This part carries a six-axis robot arm on its pedestal and houses the first joint's drive. Datum: the vertical joint axis at floor level, front at -y.

- Pedestal: M8 bolts at (±56, -56) and (±70, 40).
- Drive: 110 mm body resting on a face 129 mm up; twelve M4 screws on a 102 mm circle, the first at the front, and a 3 mm dowel on the same circle, 45° from the front toward +x. Its 92 mm motor housing and leads hang down to 17 mm above the floor.
- Lip seal: 112 mm, 5 mm wide, above the drive. The next link, 127 mm across, turns at height 167. For mastering, a 4 mm key is laid at the front into open slots on both sides of this seam, each 6 mm deep along the axis, with its floor 59 mm from the axis.
- Connector plate: 108 × 160 mm, upright at y = 143, centred 83 mm up; M4 screws at (±48, 0), (±48, ±73) and (0, ±73) from its centre. Hands and sockets need an opening of 80 × 125 mm behind it.
- Name plate: four M2.5 screws, 61 × 46 mm apart, on the right side, centred at y = 96, 124 mm up.

Peak moment is 160 N m in any direction. It stands in coolant and must be sealed to IP67. We build 300 a year.

The shape is a hollow cone merging into a box, with a precise bore on top. At 300 a year a cored sand casting in A356 suits it: milling from solid would waste most of a 19 kg block, and a pressure die wouldn't pay.

The cone narrows from 180 mm at the floor to 127 mm at height 166, where it meets the next link. Its wall is 6 mm; at the neck 160 N m gives only about 2 MPa, so casting sets the wall. Under the drive's face I leave 16 mm of metal, so the M4 threads, drilled 12.1 mm deep, stay blind and tight. The name plate's threads get bosses inside for the same reason.

Each floor bolt stands in a 17 mm pocket, open outward for the key, on 10 mm of foot. Fore and aft, the moment pulls 1.7 kN across the bolt rows, 96 mm apart, or 0.83 kN a bolt; diagonally, one bolt sees about 1.1 kN. The rear rim is 14 mm thick round an 84 × 132 mm window.

The model, in CadQuery:

```python
"""Base."""

import math
import cadquery as cq

PITCH = {2.5: 0.45, 4: 0.7}
RUN_OUT = 3  # pitches of drilled hole under a blind thread
SLIP = 0.04
EDGE = 0.5
SEAT_PLAY = 0.06
DOWEL, DOWEL_LENGTH = 3, 8  # clocks each drive in its seat, and each link on its output flange
HAT = 3
SEAL_WIDTH = 5

# the drive of size 25; heights run along its axis from the seat in its link toward the output
OD, PCD, SCREW, RACE = 110, 102, 4, 16
HOUSING_HOLES = 12
SEAT_DOWEL = 1.5 * 360 / HOUSING_HOLES
# diameters
SLEEVE = PCD - 2 * SCREW - 1
SEAL, SEAT = OD + 2, OD + SEAT_PLAY
# gear side
FOOT = 2 * SCREW
RACE_TOP = FOOT + HAT + RACE
SEAL_Z = RACE_TOP + SCREW + 0.5
RIM = SEAL_Z + SEAL_WIDTH + 0.5
LEDGE = 3 * SCREW + 4

FOOT_D, WAIST_D, NECK_D, BASE_HEIGHT = 180, 147, 127, 166
BOX_W, BOX_BACK, BOX_R = 114, 143, 3
BOX_DRAFT = 1  # degrees on the box's sides
BASE_WALL, BASE_FLOOR = 6, 8
FLOOR_BOLTS = ((-56, -56), (56, -56), (-70, 40), (70, 40))  # four holes for M8
FLOOR_HOLE, RECESS_D, RECESS_FLOOR, RECESS_DRAFT = 9, 17, 10, 1.1
WINDOW, WINDOW_R, WINDOW_RIM = (84, 132), 10, 14  # behind the connector plate
PLATE_THREAD_DEPTH = 8
PLATE_SCREWS = [(x, y) for x in (-48, 48) for y in (-73, 0, 73)] + [(0, -73), (0, 73)]
NAME_PLATE_AT = (96, 124)
NAME_PLATE_THREAD = 4
NAME_PLATE_SCREWS = [(x, y) for x in (-30.5, 30.5) for y in (-23, 23)]
MARK_W, MARK_LENGTH, MARK_R = 4, 6, 1  # zero marks: open slots on both sides of each seam, into which a 4 mm key is laid for mastering
MARK_FLOOR = 59  # its distance from the axis

DRAFT_SLOPE = math.tan(math.radians(BOX_DRAFT))
BASE_MOUTH = cq.Plane((0, 0, BASE_HEIGHT - RIM), (0, -1, 0), (0, 0, 1))
BASE_REAR = cq.Plane((0, BOX_BACK, BASE_HEIGHT / 2), (-1, 0, 0), (0, 1, 0))
BOX_SIDE = cq.Plane((BOX_W / 2, NAME_PLATE_AT[0], BASE_HEIGHT / 2), (0, 1, 0), (1, 0, DRAFT_SLOPE))
NAME_PLATE_SEAT = cq.Plane(BOX_SIDE.toWorldCoords((0, NAME_PLATE_AT[1] - BASE_HEIGHT / 2, 0)), (0, 1, 0), (1, 0, DRAFT_SLOPE))


def circle_of(pcd, angles):
    return [(pcd / 2 * math.cos(math.radians(angle)), pcd / 2 * math.sin(math.radians(angle))) for angle in angles]


def bored(d, depth, places, at):
    """Plain holes that go down from the given places."""
    return cq.Workplane(at).pushPoints(places).circle(d / 2).extrude(-depth)


def tapped(d, depth, places, at):
    """Blind threads, with the tap drill's run-out under them."""
    return bored(d, depth, places, at).union(bored(d - PITCH[d], depth + RUN_OUT * PITCH[d], places, at))


def drive_seat():
    """The stepped bore that takes a drive: seal, gear, motor sleeve."""
    sleeve = SLEEVE / 2 + 0.2
    return (
        cq.Workplane("XZ", origin=(0, 0, BASE_HEIGHT - RIM))
        .polyline([
            (0, -LEDGE - 1), (sleeve, -LEDGE - 1), (sleeve, 0), (SEAT / 2, 0), (SEAT / 2, SEAL_Z), (SEAL / 2, SEAL_Z),
            (SEAL / 2, RIM - EDGE), (SEAL / 2 + EDGE + 1, RIM + 1), (0, RIM + 1),
        ])
        .close()
        .revolve(360, (0, 0, 0), (0, 1, 0))
    )


def cone(wall):
    """The base's hollow-sided cone."""
    return (
        cq.Workplane("XZ")
        .moveTo(FOOT_D / 2 - wall, 0)
        .threePointArc((WAIST_D / 2 - wall, BASE_HEIGHT / 2), (NECK_D / 2 - wall, BASE_HEIGHT))
        .lineTo(0, BASE_HEIGHT)
        .lineTo(0, 0)
        .close()
        .revolve(360, (0, 0, 0), (0, 1, 0))
    )


def base_outside():
    half_height = BASE_HEIGHT / 2
    bottom = BOX_W / 2 + half_height * DRAFT_SLOPE
    top = BOX_W / 2 - half_height * DRAFT_SLOPE
    return (
        cq.Workplane(BASE_REAR)
        .polyline([(-bottom, -half_height), (bottom, -half_height), (top, half_height), (-top, half_height)])
        .close()
        .extrude(-BOX_BACK)
        .edges("|Y and >Z")
        .fillet(BOX_R)
        .union(cone(0))
    )


def base_room():
    box_room = (
        cq.Workplane(BASE_REAR)
        .workplane(offset=-WINDOW_RIM)
        .rect(BOX_W - 2 * BASE_WALL, BASE_HEIGHT - 2 * BASE_FLOOR)
        .extrude(-(BOX_BACK - WINDOW_RIM - 20))
        .edges("|Y")
        .fillet(6)
    )
    cone_room = cone(BASE_WALL).cut(cq.Workplane("XY").box(2 * FOOT_D, 2 * FOOT_D, 2 * BASE_FLOOR))
    ledge = cq.Workplane("XY", origin=(0, 0, BASE_HEIGHT - RIM - LEDGE))
    roof = ledge.circle(NECK_D / 2 - 1).extrude(100).union(ledge.center(0, -30).rect(FOOT_D, 150).extrude(100))
    pillars = cq.Workplane("XY").pushPoints(FLOOR_BOLTS).circle(RECESS_D / 2 + BASE_WALL).extrude(BASE_HEIGHT)
    window = cq.Workplane(BASE_REAR).rect(*WINDOW).extrude(-WINDOW_RIM - 1).edges("|Y").fillet(WINDOW_R)
    return (
        box_room.union(cone_room)
        .cut(roof)
        .cut(pillars)
        .cut(bored(8, BASE_WALL + 2.5, NAME_PLATE_SCREWS, NAME_PLATE_SEAT))  # bosses that keep the name plate's threads blind
        .union(window)
    )


def bolt_recess(x, y):
    angle = math.atan2(y, x)
    centre = (x + RECESS_D / 2 * math.cos(angle), y + RECESS_D / 2 * math.sin(angle), RECESS_FLOOR)
    return (
        cq.Workplane("XY", origin=centre)
        .slot2D(2 * RECESS_D, RECESS_D, math.degrees(angle))
        .extrude(BASE_HEIGHT - RECESS_FLOOR, taper=-RECESS_DRAFT)
    )


base = base_outside().cut(base_room())

base = (
    base.cut(drive_seat())
    .cut(tapped(SCREW, 2 * SCREW + 2, circle_of(PCD, [360 * k / HOUSING_HOLES for k in range(HOUSING_HOLES)]), BASE_MOUTH))
    .cut(bored(DOWEL + SLIP, DOWEL_LENGTH / 2 + 1, circle_of(PCD, [SEAT_DOWEL]), BASE_MOUTH))
)

for x, y in FLOOR_BOLTS:
    base = base.cut(bolt_recess(x, y))
base = base.cut(cq.Workplane("XY").pushPoints(FLOOR_BOLTS).circle(FLOOR_HOLE / 2).extrude(RECESS_FLOOR))

base = base.cut(tapped(4, PLATE_THREAD_DEPTH, PLATE_SCREWS, BASE_REAR))
base = base.cut(tapped(2.5, NAME_PLATE_THREAD, NAME_PLATE_SCREWS, NAME_PLATE_SEAT))

zero_mark = (
    cq.Workplane("XY", origin=(0, -(MARK_FLOOR + 6), BASE_HEIGHT))
    .rect(MARK_W, 12)
    .extrude(-MARK_LENGTH)
    .edges("|Z")
    .fillet(MARK_R)
)
base = base.cut(zero_mark)

result = base
```
